A driven conveyor roller is a steel tube with a separate shaft end at each side. This is the end away from the drive, so it carries load but no drive torque.

Measure from the tube's end face. The tube is bored 65.00 mm to a depth of 19 mm, its wall there is 2 mm, and its steel yields at 355 MPa. A sealed 6004 bearing (20 x 42 x 12, inner ring 27 mm outside) sits from 1 mm inside that face to 11 mm outside it. Its inner ring turns with the roller. Its outer ring slides in a fixed housing, 58 mm in diameter, which reaches 1 mm into the tube.

Belt and parcel load the bearing with 850 N, at 250 rpm in both directions. The joint in the tube must never creep. We need 600 a year.

Load and tube turn relative to each other, so a loose joint would creep. I press the stub in with 0.09 mm of interference. If the thin tube takes all of it, its hoop stress is 0.09 / 65 x 210,000 = 290 MPa, still below its yield. More interference would soon reach that limit.

The stub is turned from C45 in one piece. Its plug is 65.09 mm in diameter and 16 mm long, with a 1 mm chamfer to start it. It sits 3 mm below the tube's end, which leaves 2 mm in front of the housing. A 26 mm collar, 2 mm long, sets the bearing's place and touches only its inner ring.

The journal is 20.01 mm, just tight, because this ring turns. It runs 1 mm past the bearing. At 850 N its bending stress is below 10 MPa, so the bearing's bore decides its size.

The model, in CadQuery:

```python
"""Tail stub. Z runs outward, toward the bearing, from the plug's outer face, which lies 3 mm inside the tube's end."""

import cadquery as cq

LENGTH = 1170
GUARD_T = 35
GUIDE_W = 6
GUIDE_Y = 237.5
ROLLER_L = 2 * (GUIDE_Y - GUIDE_W / 2 - 1.5)  # rollers and bed run between the guides
DECK_END = LENGTH / 2 - GUARD_T
STRIP_GAP, SIDE_T = 70, 10
BELT_Y = (DECK_END + STRIP_GAP / 2) / 2
SIDE_Y = DECK_END - SIDE_T - BELT_Y  # from a belt's middle to its side plates
PLUG_D = 65
PLUG_L = 16
PLUG_SINK = 3
PLUG_Y = ROLLER_L / 2 - PLUG_SINK
BEARING = (20, 27, 42, 12)  # 6004, sealed, with C3 clearance: bore, inner ring, outside, width
BEARING_FIT = 0.01  # the ring that turns is so tight; the one that stands still slides
HOUSING_L = 15.5


def spun(*points):
    """Half a section of (radius, z) points, to revolve about Z."""
    return cq.Workplane("XZ").polyline(points).close()


PLUG_R = PLUG_D / 2 + 0.045  # 0.09 tight in the tube, which then carries 110 N m at the least
JOURNAL_Z = SIDE_Y - HOUSING_L - PLUG_Y
JOURNAL_R, JOURNAL_END = (BEARING[0] + BEARING_FIT) / 2, JOURNAL_Z + BEARING[3] + 1
STUB = [(0, -PLUG_L), (PLUG_R - 1, -PLUG_L), (PLUG_R, 1 - PLUG_L), (PLUG_R, 0), (13, 0), (13, JOURNAL_Z), (JOURNAL_R, JOURNAL_Z), (JOURNAL_R, JOURNAL_END - 0.5)]

stub = spun(*STUB, (JOURNAL_R - 0.5, JOURNAL_END), (0, JOURNAL_END)).revolve(360, (0, 0, 0), (0, 1, 0))

result = stub
```
